- Carries armature, magnet and gears in a small geared motor; 160,000 a year.
- Datum: shaft axis and the magnet plate's seat; z forward, y up, mm.
- Magnet plate: 23 across, bore 6, behind the seat.
- Ring magnet: 20 across, bore 6, z -3.2 to -1.6.
- Armature: 23 across, z -5.7 to -3.5, turns inside the core.
- Rear steel disc: 25.5 across, front face at z -6.0, with 3.1 wide notches at top and bottom.
- Brush bracket: behind that disc, z -8.9 to -6.9, with the same outline and notches.
- Shaft bush: 3 across, z -3.3 to 0.7, flange at the back.
- Gear pin at (6.79, 5.90): knurled foot 1.6, head 2.6 x 0.45 under the magnet plate.
- On it, a gear 14.8 across, z 1.6 to 3.2, meshes with the shaft's pinion, 4.4 across.
- Output journal: 5.2 across, coaxial, z 3.8 to 5.7, 11 N sideways.
- Contact bracket: pegs 1.56 at (-9.4, 3.6) and (8.2, -5.8); a third leg, 2.3 across and without a peg, stands on the web at (-7.6, -6.6).
- Plastic case: pegs 1.4 at (±12.6, -7.2) and (±12.6, 13.4); room 29.2 wide. It shrinks unpredictably.
- Two 0.6 wires pass the sides at y 0.3.

Fine gears need a centre distance that a plastic case cannot promise, so one zinc die casting holds the shaft's bush, the gear pin and the output journal. The bush's seat and the pin's seat are drilled in one jig, which sets their 9.0 mm spacing.

A 1.2 mm web carries everything, stiffened by ribs 0.9 mm high. Behind it, a rim surrounds the armature and stops at the rear disc's face. Two prongs, 3 mm wide, go on through the disc's notches into the brush bracket's, and keep both from turning. A central boss locates the magnet plate and holds the bush.

In front, a collar carries the output journal. Its bore runs down to the bush and houses the pinion, and one side is cut away where the large gear meshes. The pin's head sinks 0.5 mm into the web, so the magnet plate lies flat over it.

Four ears have slots that point at the shaft. However the case shrinks, its pegs still centre the core. A fork on each side guides a wire.

The part in CadQuery (millimetres):

```python
"""Motor core. Here z = 0 lies 11.1 mm behind the magnet plate's seat, the brief's datum."""

import math
import cadquery as cq

GAP = 0.1
DRAFT = 0.5  # degrees, on each post that isn't given its own
BRACKET_Z = 2.2
YOKE_Z = 4.2
YOKE_T = 0.9
MAGNET_Z = 7.9
MAGNET_T = 1.6
MAGNET_BORE = 6
MAGNET_PLATE_T = 1.6
WEB_Z, WEB_T, CORE_R, RIM_T, CORE_RIB_H = MAGNET_Z + MAGNET_T + MAGNET_PLATE_T, 1.2, 12.85, 1.1, 0.9
EARS, EAR_R, EAR_HOLE, EAR_SLOT = [(x, y) for x in (-12.6, 12.6) for y in (-7.2, 13.4)], 1.6, 1.5, 0.3
PRONG_SPAN = 3
SEAT_Z = 16.6
PIN_CHAMFER = 0.15
BRONZE_D = 3.0
BRONZE_Z = 7.8
BRONZE_L = 4
BRONZE_FLANGE_T = 0.4
GEAR_PIN_HEAD_D = 2.6
GEAR_PIN_SEAT_D = 1.55
GEAR_PIN_SINK = 0.5
PINION, IDLER_WHEEL = (12, 0.3, 0.3), (48, 0.3, -0.3)
IDLER_R, IDLER_ANGLE = (PINION[0] + IDLER_WHEEL[0]) * PINION[1] / 2, 41
IDLER_XY = (IDLER_R * math.cos(math.radians(IDLER_ANGLE)), IDLER_R * math.sin(math.radians(IDLER_ANGLE)))
IDLER_Z = 12.7
JOURNAL_D = 5.2
LEGS = [(-9.4, 3.6), (8.2, -5.8), (-7.6, -6.6)]
LEG_PEG_D = 1.5
DUCT_Y = 0.3
GUIDE_X = 14.2
GUIDE_W = 1.2


def level(z):
    return cq.Workplane("XY", origin=(0, 0, z))


def brick_of(x0, x1, y0, y1, z0, z1):
    """A plain box between these faces."""
    box = cq.Workplane("XY").box(abs(x1 - x0), abs(y1 - y0), abs(z1 - z0), centered=False)
    return box.translate((min(x0, x1), min(y0, y1), min(z0, z1)))


def post(d, z0, z1, x=0, y=0, draft=DRAFT):
    """A round post of that diameter at z0, which narrows by the draft toward z1."""
    h, start, way = abs(z1 - z0), cq.Vector(x, y, z0), cq.Vector(0, 0, 1 if z1 > z0 else -1)
    if draft:
        return cq.Solid.makeCone(d / 2, d / 2 - h * math.tan(math.radians(draft)), h, start, way)
    return cq.Solid.makeCylinder(d / 2, h, start, way)


def lead_in(d, z, way, x=0, y=0, size=PIN_CHAMFER):
    """The chamfer at the mouth of a bore that runs from z along way."""
    return post(d + 2 * size, z, z + way * 2 * size, x, y, draft=45)


def tip_radius(gear):
    count, module, shift = gear
    return module * (count / 2 + 1 + shift - (0.15 if count < 12 else 0))


WEB_FRONT = WEB_Z + WEB_T


def motor_core_casting():
    wheel_r = tip_radius(IDLER_WHEEL) + 0.4
    web = level(WEB_Z)
    core = web.circle(CORE_R).extrude(WEB_T)
    core = core.union(level(WEB_Z).pushPoints([IDLER_XY]).circle(wheel_r - 0.6).extrude(WEB_T))
    for x, y in EARS:  # each ear's slot points at the shaft, so that the case's pegs centre the core however the case has shrunk
        outward = math.degrees(math.atan2(y, x))
        ear = level(WEB_Z).pushPoints([(0.85 * x, 0.85 * y)]).slot2D(0.3 * math.hypot(x, y) + 2 * EAR_R, 2 * EAR_R, outward)
        hole = level(WEB_Z).pushPoints([(x, y)]).slot2D(EAR_SLOT + EAR_HOLE, EAR_HOLE, outward)
        core = core.union(ear.extrude(WEB_T)).cut(hole.extrude(WEB_T))
    # a fork on each side, which the case's wall closes round a wire
    core = core.union(level(WEB_Z).center(0, DUCT_Y).rect(2 * GUIDE_X, 3 * GUIDE_W).extrude(WEB_T))
    core = core.cut(
        level(WEB_Z)
        .center(0, DUCT_Y)
        .rarray(2 * GUIDE_X, 1, 2, 1)
        .rect(2 * (GUIDE_X - CORE_R - GAP), GUIDE_W)
        .extrude(WEB_T)
    )
    core = core.cut(level(WEB_Z).pushPoints(LEGS[:2]).circle(LEG_PEG_D / 2).extrude(WEB_T))

    # rim round the armature, with two prongs that locate the rear plate and the brush bracket
    core = core.union(post(2 * CORE_R, WEB_Z, BRACKET_Z + 0.2, draft=1))
    core = core.cut(post(2 * (CORE_R - RIM_T + GAP), BRACKET_Z + 0.2, WEB_Z, draft=1))
    for side in (-1, 1):
        core = core.cut(brick_of(side * PRONG_SPAN / 2, side * CORE_R, -CORE_R, CORE_R, 0, YOKE_Z + YOKE_T))
    core = core.union(post(MAGNET_BORE - GAP, WEB_Z, BRONZE_Z + BRONZE_FLANGE_T, draft=2))

    # ribs and the collar that carries the output shaft
    ribs = level(WEB_FRONT).circle(CORE_R).circle(CORE_R - RIM_T).extrude(CORE_RIB_H)
    ribs = ribs.union(level(WEB_FRONT).pushPoints([IDLER_XY]).circle(wheel_r + RIM_T).extrude(CORE_RIB_H))
    for angle in (IDLER_ANGLE + 135, IDLER_ANGLE + 225):
        rib = level(WEB_FRONT).center(CORE_R / 2, 0).rect(CORE_R - 1, RIM_T).extrude(CORE_RIB_H)
        ribs = ribs.union(rib.rotate((0, 0, 0), (0, 0, 1), angle))
    ribs = ribs.intersect(level(WEB_FRONT).circle(CORE_R).extrude(CORE_RIB_H))
    core = core.union(ribs)
    core = core.union(post(JOURNAL_D + 2.8, WEB_FRONT, SEAT_Z, draft=1))
    core = core.cut(post(JOURNAL_D + 0.17, SEAT_Z, BRONZE_Z + BRONZE_L))  # its bore goes down to the bush, and holds the pinion
    core = core.cut(post(2 * wheel_r + 0.2, SEAT_Z, WEB_FRONT, *IDLER_XY, draft=1.5))
    core = core.union(post(4, WEB_FRONT, IDLER_Z - GAP, *IDLER_XY, draft=5))
    return core.cut(post(GEAR_PIN_HEAD_D + 0.3, WEB_Z, WEB_Z + GEAR_PIN_SINK, *IDLER_XY, draft=5))


result = (
    motor_core_casting()
    .cut(post(BRONZE_D, 0, SEAT_Z, draft=0))
    .cut(lead_in(BRONZE_D, BRONZE_Z + BRONZE_FLANGE_T, 1))
    .cut(post(GEAR_PIN_SEAT_D, WEB_Z, SEAT_Z, *IDLER_XY, draft=0))
    .cut(lead_in(GEAR_PIN_SEAT_D, WEB_Z + GEAR_PIN_SINK, 1, *IDLER_XY))
)
```
